This is the skin of a lab instrument's control panel. It must keep ethanol and spills out of 27 keys and a lamp, and let wet gloves find each key. It is glued to a flat plastic fascia. Datum is the fascia's top middle, x right, y up.

The fascia's face runs to x ±149, from y 0.9 down to -113 at the corners and, bowed, to about -129 in the middle. Screen opening at the face: 120.9 x 90.9 at (-47.5, -56.5), sealed from behind. Lamp hole: 4.2 at (135, -106).

Keys pass through holes 0.6 larger than themselves and stand 0.8 proud:
- 14 mm: x -122, y -25, -46.5, -68, -89.5
- 11 mm: x -92.5, -62.5, -32.5, -2.5, y -112
- 12 mm: x 40, 56, 72 by y -24, -40, -56, -72; also (93, -72) and (114.5, -48.5)
- 18 mm: (133.5, -17)
- four triangles of 4.8 mm radius, pointing outward, 15 mm around (114.5, -48.5)

Keys take up to 4 N. We need 3,000 a year.

One unbroken film over all the keys and the lamp, glued down right up to its edges but not under the pillows or over the lamp, leaves no gap around them for liquid. I use clear polyester, 0.28 mm thick: it stands ethanol, flexes under a finger and lets the lamp show through.

The keys stand 0.8 mm proud, so the film is thermoformed with a pillow 0.8 mm deep over each one. The key's top then just meets the film without stretching it, and a glove can feel the edge. Each round pillow is 1.2 mm wider than its key at the foot and 0.2 mm narrower at the top. Its foot therefore lies just outside the fascia's hole, and the sloping flank can bend when the key sinks. The four triangles get the same sloping form.

The screen is sealed from behind, so the film has an open window there, 122 x 92 mm, set back about 0.6 mm from the fascia's edge. The outline follows the fascia's face and is routed after forming.

The seal is too weak at one place: between the pillow at x -92.5, y -112 and the film's lower edge only 0.9 mm of flat film is left to glue, too little to keep ethanol out. The film can't cure this alone, as the key's hole leaves only 1.2 mm of fascia there. I ask the lead engineer to decide on 9 mm keys at y -111 in place of the four 11 mm ones, with fascia holes of 9.6 mm and the switches moved up 1 mm. Pillows to match would leave 2.9 mm and come no nearer the screen. Until that is settled, the pillows fit the 11 mm keys, and the forming tool should not be ordered.

The model, in build123d:

```python
"""Overlay. Embossed polyester film that seals the keys and the lamp."""

from functools import cache
from math import radians, tan
from build123d import *

ADD = Mode.ADD
CUT = Mode.SUBTRACT


def slope(degrees):
    return tan(radians(degrees))


SCREEN_AT = (-47.5, -56.5)
KEY_PITCH = 16
CURSOR = (114.5, -48.5)
ARROW_STEP = 15
SOFT_Y = -112
FILM, EMBOSS, FILM_WINDOW = 0.28, 0.8, (122, 92, 2)
SIDE_KEYS = [(-122, -25 - 21.5 * k, 14) for k in range(4)]
SOFT_KEYS = [(SCREEN_AT[0] + 30 * (k - 1.5), SOFT_Y, 11) for k in range(4)]
NUMBER_KEYS = [(40 + KEY_PITCH * i, -24 - KEY_PITCH * k, 12) for k in range(4) for i in range(3)]
NUMBER_KEYS += [(93, -72, 12), (*CURSOR, 12), (133.5, -17, 18)]
ARROWS = [Pos(*CURSOR) * Rot(0, 0, 90 * k) * Pos(ARROW_STEP, 0) for k in range(4)]


def outline(points):
    """A polygon; a third number rounds that corner."""
    with BuildSketch() as s:
        Polygon(*[p[:2] for p in points], align=None)
        for u, v, r in (p for p in points if len(p) == 3):
            fillet(s.vertices().sort_by_distance((u, v, 0))[0], r)
    return s.sketch


def across(axis, at):
    return {"X": Plane.YZ.offset(at), "Y": Plane.XZ.offset(-at), "Z": Plane.XY.offset(at)}[axis]


def prism(axis, start, end, shape, mode=ADD):
    """A sketch or list of corners, extruded along an axis."""
    face = across(axis, start) * (outline(shape) if isinstance(shape, list) else shape)
    way = {"X": Axis.X, "Y": Axis.Y, "Z": Axis.Z}[axis].direction
    return extrude(face, end - start, dir=way, mode=mode)


def pad(size, z0, z1, at=(0, 0), r=0, draft=0, mode=ADD, axis="Z"):
    """A rectangle with corner radius r, from z0 to z1, narrowing by its draft."""
    def ring(less):
        corner = (max(r - less, 0.3),) if r else ()
        return outline([(at[0] + i * (size[0] / 2 - less), at[1] + k * (size[1] / 2 - less), *corner)
                        for i, k in ((-1, -1), (1, -1), (1, 1), (-1, 1))])
    if not draft:
        return prism(axis, z0, z1, ring(0), mode)
    return loft([across(axis, z0) * ring(0), across(axis, z1) * ring(abs(z1 - z0) * slope(draft))], ruled=True, mode=mode)


def turned(profile, places=((0, 0),), mode=ADD, axis="Z"):
    """A profile of radii and heights, revolved at each place."""
    way = -1 if axis == "Y" else 1
    solid = revolve(Plane.XZ * outline([(r, way * z, *rest) for r, z, *rest in profile]), Axis.Z, mode=Mode.PRIVATE)
    add([across(axis, 0) * Pos(u, v) * solid for u, v in places], mode=mode)


def fascia_corners(grow=0, top=0.9, bottom=0):
    x, y, r = 149 + grow, -113 - grow - bottom, max(5 + grow, 1)
    return [(-x, grow + top, r), (-x, y, r), (0, y - 16, 100), (x, y, r), (x, grow + top, r)]


def arrows(radius):
    with BuildSketch() as s:
        with Locations(*ARROWS):
            RegularPolygon(radius, 3)
        fillet(s.vertices(), 0.8)
    return s.sketch


@cache
def pillows():
    with BuildPart() as p:
        for x, y, d in SIDE_KEYS + SOFT_KEYS + NUMBER_KEYS:
            turned([(0, 0), (d / 2 + 0.6, 0), (d / 2 - 0.1, EMBOSS), (0, EMBOSS)], [(x, y)])
        for foot, top in zip(arrows(6.3).faces(), arrows(4.9).faces()):
            loft([foot, Pos(0, 0, EMBOSS) * top])
    return p.part


@cache
def ring(bore, outside, high):
    with BuildPart() as p:
        turned([(bore / 2, 0), (outside / 2, 0), (outside / 2, high), (bore / 2, high)])
    return p.part


with BuildPart() as p:
    prism("Z", 0, FILM, fascia_corners())
    add(Pos(0, 0, FILM) * pillows())
    add(pillows(), mode=CUT)
    pad(FILM_WINDOW, 0, FILM, SCREEN_AT, FILM_WINDOW[2], mode=CUT)

result = p.part
```
